A hobby servo needs an upper housing that closes its gear room and also mounts it. Heights are from the servo's underside, x from the middle of the case.

- The housing below ends at 26.9, 40 x 19.8 mm, with locating lips 0.6 mm high. They are set in 0.65 mm from its outside and run along the middle 30 mm of each side and 10.6 mm of each end.
- The mounting face is also at 26.9: four 4.5 mm holes, 48.5 x 10 mm.
- Four 2 mm tapping screws come up at x ±17.8, y ±7.8, their tips at 33.3.
- Output bearing 12 x 3 mm at x 10, from 33.6 to 36.6, side load up to 354 N. A 6 mm shaft passes through it; the horn's hub starts at 40.3. The shaft's gear wheel, 17.1 mm across, turns below the bearing and ends at 30.7.
- Two 2 mm gear pins need their upper ends held: x -1 up to 36.2, x -10.2 up to 35.7. The gears on them end at 33.3.
- Pin and bearing centres within 0.04 mm.
- Drops from 750 mm; 100,000 a year.

The bearing load decides the inside. 354 N on 12 x 3 mm is about 10 MPa, which glass-filled nylon carries if the seat can't spread. The seat is a ring with about 1.1 mm of wall, tied to the case by three ribs.

The part is injection moulded, with roofs of 1.2 mm, 1.5 mm under the label, and sides of 1.1 mm. The roof steps up over the pins and the bearing, and again in two round steps at the shaft. The pin at x = -1 reaches highest. A half-round tongue of the label pad runs over its socket and leaves 1.3 mm of roof there, where the plateau alone would leave 0.7.

Bosses about 4.3 mm across hold the pins and end at 33.5, which gives the gears 0.2 mm of end play. The screws cut over 5 mm of thread in 1.7 mm pilot holes. The tabs are 2.5 mm thick, each stiffened by a sloping rib, and the holes open to the tab's end through narrower slots.

CAD program (build123d, mm):

```python
"""Top case."""

import math
from collections import namedtuple
from build123d import *

CASE_L, CASE_W, CASE_R = 40, 19.8, 1  # at the upper seam; the draft widens it toward the lower one
DRAFT = 0.5
STEEP_DRAFT = 2
WALL = 1.2
TOP_WALL = 1.1
SEAM_LOW, SEAM_HIGH = 6.1, 26.9
LIP_INSET = 0.65
LIP_PLAY = 0.05
REBATE_H = 0.8
LIP_L = 30
LIP_W = 10.6
EDGE_R, LEAD_IN = 0.25, 0.3
INSIDE_R = 0.25
SCREW_X, SCREW_Y = 17.8, 7.8
SCREW_HEAD_H = 1.3
SCREW_L = 32
PILOT_D = 1.7
PILOT_SPARE = 0.6
CORNER_R = 2.1
SCREW_SEAT = SCREW_HEAD_H  # the heads lie flush with the bottom
Gear = namedtuple("Gear", "module teeth shift backlash z face")
PINION_2 = Gear(0.4, 10, 0.4, 0.01, 30.6, 2.7)
WHEEL_3 = Gear(0.4, 36, -0.4, 0.03, 31.1, 2)
PINION_3 = Gear(0.5, 11, 0.4, 0.02, 26.2, 4.9)
OUTPUT_WHEEL = Gear(0.5, 33, -0.4, 0.01, 26, 4.7)
OUTPUT_X = 10
CENTRE_X = OUTPUT_X - OUTPUT_WHEEL.module * (OUTPUT_WHEEL.teeth + PINION_3.teeth) / 2
MOTOR_X = CENTRE_X - WHEEL_3.module * (WHEEL_3.teeth + PINION_2.teeth) / 2  # axis of the end pin
Pin = namedtuple("Pin", "x z length")
PIN_D, CENTRE_PIN, END_PIN = 2, Pin(CENTRE_X, 20.2, 16), Pin(MOTOR_X, 25.7, 10)
PIN_SOCKET_D = PIN_D + 0.01
SPIGOT_PROUD = 0.2
END_PLAY = 0.2
SPIGOT_3_END = WHEEL_3.z + WHEEL_3.face + SPIGOT_PROUD
SHAFT_TOP = 43.8
Bearing = namedtuple("Bearing", "bore outside width z")
UPPER_BEARING = Bearing(6, 12, 3, 33.6)  # MR126, the largest that the shaft boss takes
UPPER_SEAT_D = UPPER_BEARING.outside - 0.03
UPPER_TOP = UPPER_BEARING.z + UPPER_BEARING.width
RELIEF_H = 0.2
SHOULDER_Z, LEDGE_W, LEDGE_H = 35, 0.5, 0.3
PLATEAU_Z, PLATEAU_D, PLATEAU_W = 37.2, 19.5, 18
PAD_Z, PAD_X0, PAD_X1, PAD_R, TONGUE_X, TONGUE_D = 37.8, -14.1, -1.3, 0.6, -1.4, 4.2
FRAME_W, RECESS_H = 1, 0.3
CRESCENT_X, CRESCENT_D, CRESCENT_Z = -10.4, 12.6, 36.5
BOSS_STEPS = (13.2, 38.2), (11, 39)  # diameter and top
SHAFT_HOLE_D = 6.3
TAB_SPAN, TAB_W, TAB_T, TAB_R = 54, 18.5, 2.5, 1.5
TAB_HOLE_D, TAB_HOLE_X, TAB_HOLE_Y, TAB_SLOT, SLOT_R = 4.5, 48.5, 10, 2.6, 0.35  # standard servo mounting pattern
RIB_W, RIB_H = 1, 1.5
GEAR_ROOM_TOP, PIN_BOSS_D = SPIGOT_3_END + END_PLAY, 4.4
BASE = Align.CENTER, Align.CENTER, Align.MIN
CORNERS = [(x * SCREW_X, y * SCREW_Y) for x in (1, -1) for y in (1, -1)]


def lean(height, angle=DRAFT):
    return height * math.tan(math.radians(angle))


def level(z, down=False):
    """A sketch plane at that height, facing up or down."""
    return Plane((0, 0, z), x_dir=(1, 0, 0), z_dir=(0, 0, -1 if down else 1))


def swell(z):
    """How far the drafted outside stands beyond its size at the upper seam."""
    return lean(SEAM_HIGH - SEAM_LOW - abs(z - SEAM_LOW))


def plan(z, inset=0, down=False):
    """The case's outline at that height."""
    grow = 2 * (swell(z) - inset)
    with BuildSketch(level(z, down)) as outline:
        RectangleRounded(CASE_L + grow, CASE_W + grow, max(CASE_R - inset, 0.5))
    return outline.sketch


def room_plan(z, wall, down=False):
    """The inside of the case between its four screw posts."""
    grow = 2 * (swell(z) - wall)
    with BuildSketch(level(z, down)) as room:
        Rectangle(CASE_L + grow, CASE_W + grow)
        with GridLocations(2 * (SCREW_X + CORNER_R), 2 * (SCREW_Y + CORNER_R), 2, 2):
            RectangleRounded(4 * CORNER_R, 4 * CORNER_R, CORNER_R, mode=Mode.SUBTRACT)
        fillet(room.vertices().group_by(lambda v: round(abs(v.X), 2))[-1] + room.vertices().group_by(lambda v: round(abs(v.Y), 2))[-1], 2 * INSIDE_R)
    return room.sketch


def lip_plan(z, play=0, down=False):
    """A cross whose four ends are the lips, or with play their rebates."""
    grow = 2 * (swell(z) - LIP_INSET + play)
    with BuildSketch(level(z, down)) as cross:
        Rectangle(LIP_L + 4 * play, CASE_W + grow)
        Rectangle(CASE_L + grow, LIP_W + 4 * play)
    return cross.sketch


def drafted(sketch, height, angle=DRAFT):
    """The sketch extruded the way it faces, with its sides leaning in."""
    prisms = []
    for face in sketch.faces():
        prism = Solid.extrude(face, face.normal_at() * height)
        sides = [side for side in prism.faces() if abs(side.normal_at().Z) < 0.5]
        prisms.append(prism.draft(sides, Plane(face), angle))
    return prisms


def pocket(sketch, depth):
    """A drafted pocket whose floor is blended into its walls."""
    prism = drafted(sketch, depth)[0]
    return prism.fillet(INSIDE_R, prism.edges().group_by(Axis((0, 0, 0), sketch.face().normal_at()))[-1])


def peg(d, z0, z1, angle=DRAFT):
    """A drafted round of diameter d at z0 that narrows toward z1."""
    far = d / 2 - lean(abs(z1 - z0), angle)
    return Solid.make_cone(d / 2, far, abs(z1 - z0), level(z0, z1 < z0))


def mouth(d, z, down=False, size=LEAD_IN):
    """The lead-in of a hole that starts at z."""
    return Solid.make_cone(d / 2 + size, d / 2 - 0.1, size + 0.1, level(z, down))


def keyhole(z, x0, inset=0):
    """The plateau's outline: round about the output, straight from there to x0."""
    half = PLATEAU_W / 2 - inset
    with BuildSketch(level(z)) as outline:
        with Locations((x0, 0)):
            RectangleRounded(OUTPUT_X - x0, 2 * half, PAD_R, align=(Align.MIN, Align.CENTER))
        with Locations(Location((OUTPUT_X, 0), 180)):
            Circle(PLATEAU_D / 2 - inset)
        fillet(outline.vertices().filter_by(lambda v: v.X > 0 and abs(abs(v.Y) - half) < 0.01), 2)
    return outline.sketch


def top_case_outside():
    ledge_z = SHOULDER_Z - LEDGE_H
    tab_top, foot = SEAM_HIGH + TAB_T, ledge_z - 1
    with BuildPart() as case:
        # plateau
        add(drafted(keyhole(foot, (PAD_X0 + PAD_X1) / 2), PLATEAU_Z - foot))
        fillet(case.edges().group_by(Axis.Z)[-1], EDGE_R)

        # label pad, with its tongue over the centre pin
        with BuildPart() as pad:
            with BuildSketch(level(foot), mode=Mode.PRIVATE) as outline:
                with Locations(((PAD_X0 + PAD_X1) / 2, 0)):
                    RectangleRounded(PAD_X1 - PAD_X0, PLATEAU_W, PAD_R)
                with Locations(Location((TONGUE_X, 0), 180)):
                    Circle(TONGUE_D / 2)
                fillet(outline.vertices().filter_by(lambda v: abs(v.Y) < TONGUE_D), LEAD_IN)
            add(drafted(outline.sketch, PAD_Z - foot))
            fillet(pad.edges().group_by(Axis.Z)[-1], EDGE_R)
        with BuildSketch(level(PAD_Z)):
            with Locations(((PAD_X0 + PAD_X1) / 2, 0)):
                RectangleRounded(PAD_X1 - PAD_X0 - 2 * FRAME_W, PLATEAU_W - 2 * FRAME_W, 0.4)
        extrude(amount=-RECESS_H, mode=Mode.SUBTRACT)

        # body with its ledge
        with BuildPart() as body:
            add(drafted(plan(SEAM_HIGH), ledge_z - SEAM_HIGH))
            fillet(body.edges().group_by(Axis.Z)[-1], EDGE_R)
            extrude(plan(ledge_z, LEDGE_W), LEDGE_H)
            fillet(body.edges().group_by(Axis.Z)[-1], EDGE_R)

        # crescent and the two steps round the shaft
        for x, d, z0, z1 in (CRESCENT_X, CRESCENT_D, SHOULDER_Z, CRESCENT_Z), *((OUTPUT_X, d, PLATEAU_Z, z) for d, z in BOSS_STEPS):
            with BuildPart() as step:
                with Locations((x, 0)):
                    add(peg(d, z0, z1, STEEP_DRAFT))
                fillet(step.edges().group_by(Axis.Z)[-1], EDGE_R)

        # mounting tabs and their ribs
        with BuildPart() as tabs:
            with BuildSketch(level(SEAM_HIGH), mode=Mode.PRIVATE) as tab:
                RectangleRounded(TAB_SPAN, TAB_W, TAB_R)
                with GridLocations(TAB_HOLE_X, TAB_HOLE_Y, 2, 2):
                    Circle(TAB_HOLE_D / 2, mode=Mode.SUBTRACT)
                with GridLocations(TAB_SPAN, TAB_HOLE_Y, 2, 2):
                    Rectangle(TAB_SPAN - TAB_HOLE_X, TAB_SLOT, mode=Mode.SUBTRACT)
                fillet(tab.vertices().filter_by(lambda v: abs(abs(abs(v.Y) - TAB_HOLE_Y / 2) - TAB_SLOT / 2) < 0.01), SLOT_R)
            add(drafted(tab.sketch, TAB_T, 2 * DRAFT))
            fillet(tabs.edges().group_by(Axis.Z)[-1], EDGE_R)
        with BuildSketch(Plane.XZ):
            toe, root = TAB_SPAN / 2 - 2 * EDGE_R, CASE_L / 2 - 0.1
            Polygon((-toe, tab_top), (toe, tab_top), (root, tab_top + RIB_H), (-root, tab_top + RIB_H), align=None)
        extrude(amount=RIB_W / 2, both=True)
    return case.part


low_roof, high_roof = SHOULDER_Z - WALL, PLATEAU_Z - WALL
seat_top = UPPER_TOP + END_PLAY
with BuildPart() as case:
    add(top_case_outside())
    # gear room
    add(pocket(room_plan(SEAM_HIGH, TOP_WALL), low_roof - SEAM_HIGH), mode=Mode.SUBTRACT)
    add(drafted(keyhole(low_roof, PAD_X0 + WALL, WALL), high_roof - low_roof, STEEP_DRAFT), mode=Mode.SUBTRACT)
    with Locations((CRESCENT_X, 0)):
        add(peg(CRESCENT_D - 2 * WALL, low_roof, CRESCENT_Z - WALL, STEEP_DRAFT), mode=Mode.SUBTRACT)
    extrude(lip_plan(SEAM_HIGH, LIP_PLAY), REBATE_H, mode=Mode.SUBTRACT)
    # bearing seat, tied to the walls by three ribs
    with Locations((OUTPUT_X, 0)):
        add(peg(UPPER_BEARING.outside + 2 * WALL, high_roof, UPPER_BEARING.z, STEEP_DRAFT))
    with BuildSketch(level(high_roof, down=True), mode=Mode.PRIVATE) as ribs:
        with Locations((OUTPUT_X, 0)):
            Rectangle(RIB_W, PLATEAU_W)
            Rectangle(PLATEAU_W / 2, RIB_W, align=(Align.MIN, Align.CENTER))
    add(drafted(ribs.sketch, high_roof - low_roof, STEEP_DRAFT))
    with Locations((OUTPUT_X, 0, UPPER_BEARING.z)):
        Cylinder(UPPER_SEAT_D / 2, seat_top - UPPER_BEARING.z, align=BASE, mode=Mode.SUBTRACT)
        Cylinder(UPPER_BEARING.outside / 2 - 0.9, seat_top + RELIEF_H - UPPER_BEARING.z, align=BASE, mode=Mode.SUBTRACT)
        Cylinder(SHAFT_HOLE_D / 2, SHAFT_TOP - UPPER_BEARING.z, align=BASE, mode=Mode.SUBTRACT)
    with Locations((OUTPUT_X, 0)):
        add(mouth(UPPER_SEAT_D, UPPER_BEARING.z), mode=Mode.SUBTRACT)
    # sockets of the two gear pins
    for pin in CENTRE_PIN, END_PIN:
        with Locations((pin.x, 0)):
            add(peg(PIN_BOSS_D, high_roof, GEAR_ROOM_TOP, STEEP_DRAFT))
            add(mouth(PIN_D, GEAR_ROOM_TOP), mode=Mode.SUBTRACT)
        with Locations((pin.x, 0, pin.z + LEAD_IN)):
            Cylinder(PIN_SOCKET_D / 2, pin.length, align=BASE, mode=Mode.SUBTRACT)
    # pilot holes of the case screws
    with Locations(*CORNERS):
        add(peg(PILOT_D, SEAM_HIGH, SCREW_SEAT + SCREW_L + PILOT_SPARE), mode=Mode.SUBTRACT)
        add(mouth(PILOT_D, SEAM_HIGH), mode=Mode.SUBTRACT)

result = case.part
```
